A laboratory burner needs a fixed outlet that meters propane into the foot of its mixing tube. The datum is the flat floor of the socket that it screws into.

- Thread in the floor: M5 x 0.5, 7.5 mm deep. Gas arrives from the side, through a 3 mm passage centred 6.5 mm below the floor.
- Seal: a hard fibre washer on the floor, 5.2 x 7.4 mm and 1 mm thick, to be clamped with about 700 N.
- The mixing tube, 9.5 mm bore, stands on the same floor round the jet and must not touch it.
- The tube's air ports begin 12.75 mm above the floor; gas should leave level with that.
- With the tube off, a spanner must reach it over a rim 7 mm above the floor.
- Heat: 0.6 to 1.0 kW on propane at 28 mbar.
- 20,000 a year.

Propane at 28 mbar leaves at 55 m/s, so a 0.5 mm orifice with a discharge coefficient of 0.8 passes 8.6 mL/s, or 0.8 kW. H9 keeps it below 0.9 kW.

I turn the jet from C360 hexagon bar, which cuts cleanly and brings its own spanner flats. At 7 mm across flats the corners measure 8.1 mm and clear the tube by 0.7 mm. The full hexagon reaches 3.5 mm above the rim, and a 45 degree nose narrows to a 3 mm tip, 13 mm above the floor.

The stem is 6.5 mm long and ends 1 mm above the passage's axis, so gas can enter its bore. A neck of 4.3 mm, 1.3 mm long, relieves the thread inside the washer and lets the shoulder pull down flat. The bore is 2.5 mm almost to the tip, which leaves only 1 mm to drill at 0.5.

CAD program (CadQuery, mm):

```python
"""Gas jet. Origin: the shoulder that bears on the washer."""

from math import cos, radians, tan
import cadquery as cq

STEM_D = 5
STEM_L = 6.5
NECK_D = 4.3
NECK_L = 1.3
HEX_AF, JET_L, NOSE_D, NOSE_ANGLE = 7, 12, 3, 45  # the hexagon stands clear above the socket's rim for a spanner
JET_BORE, ORIFICE_D, ORIFICE_L = 2.5, 0.5, 1  # 0.8 kW of propane at 28 mbar
DRILL_ANGLE = 140
POINT = tan(radians(90 - DRILL_ANGLE / 2)) / 2  # length of a drill's point, for each mm of its diameter

stem, neck, nose = STEM_D / 2, NECK_D / 2, NOSE_D / 2
jet = (
    cq.Workplane("XY")
    .polygon(6, HEX_AF / cos(radians(30)))
    .extrude(JET_L)
    .intersect(cq.Workplane(obj=cq.Solid.makeCone(nose + JET_L * tan(radians(NOSE_ANGLE)), nose, JET_L)))
)
shank = (
    cq.Workplane("XZ")
    .polyline([(0, -STEM_L), (neck, -STEM_L), (stem, stem - neck - STEM_L), (stem, -NECK_L), (neck, -NECK_L), (neck, 0), (0, 0)])
    .close()
    .revolve(360, (0, 0, 0), (0, 1, 0))
)
cone = JET_L - ORIFICE_L - POINT * (JET_BORE - ORIFICE_D)
bore = (
    cq.Workplane("XZ")
    .polyline([(0, -STEM_L), (JET_BORE / 2, -STEM_L), (JET_BORE / 2, cone), (ORIFICE_D / 2, JET_L - ORIFICE_L), (ORIFICE_D / 2, JET_L), (0, JET_L)])
    .close()
    .revolve(360, (0, 0, 0), (0, 1, 0))
)

result = jet.union(shank).cut(bore)
```
